- A lift plate is screwed onto two 40 mm square steel tubes with 2.5 mm walls. This part lets its screws be tightened fully without crushing the tube.
- Datum: the tube's top face, on which the plate lies.
- Each M8 x 65 screw comes from below with a Ø16 x 1.6 mm washer. It passes a Ø9 hole in the top wall and enters a thread 22 mm deep. It needs at least 16 mm of thread.
- The bottom wall can be opened as required.
- The screw is tightened to about 16 kN. In service it sees a pull of 3.8 kN, in both directions of pitch.
- Four per machine, 200 a year. It becomes part of a welded, coated frame.

Pulled up to 16 kN, the screw would draw the tube's two thin walls together and then work loose. A solid column between washer and top wall carries the force instead.

I saw it from steel tube, Ø16 with a 3 mm wall. Its section is 122 mm², so 16 kN gives 131 MPa, well within S235. The outside matches the washer, and the Ø10 bore leaves the M8 screw 1 mm all round.

The length is 41.5 mm. Of that, 37.5 reaches from the tube's underside up to the inside of its top wall. The other 4 mm stands out below and gives the weld a land to run round. The screw then still has 65 - 1.6 - 44 = 19.4 mm in the plate. Two saw cuts are all the shaping it needs.

CAD program (FreeCAD, mm):

```python
"""Spine sleeve. Welded into the spine, the square tube under the plate, so that the plate's screws clamp solid metal.
z = 0 is the tube's underside, 40 below its top face; +Z points up to the plate."""

import FreeCAD as App
import Part
from FreeCAD import Vector

TUBE = 40
TUBE_WALL = 2.5
SPINE_SLEEVE = (16, 3, 4)


def make_ring(outside, inside, z0, z1):
    """A plain ring about Z, from z0 up to z1; outside and inside are diameters."""
    outer = Part.makeCylinder(outside / 2, z1 - z0, Vector(0, 0, z0))
    inner = Part.makeCylinder(inside / 2, z1 - z0, Vector(0, 0, z0))
    return outer.cut(inner)


d, wall, land = SPINE_SLEEVE

result = make_ring(d, d - 2 * wall, -land, TUBE - TUBE_WALL)
Part.show(result)
```
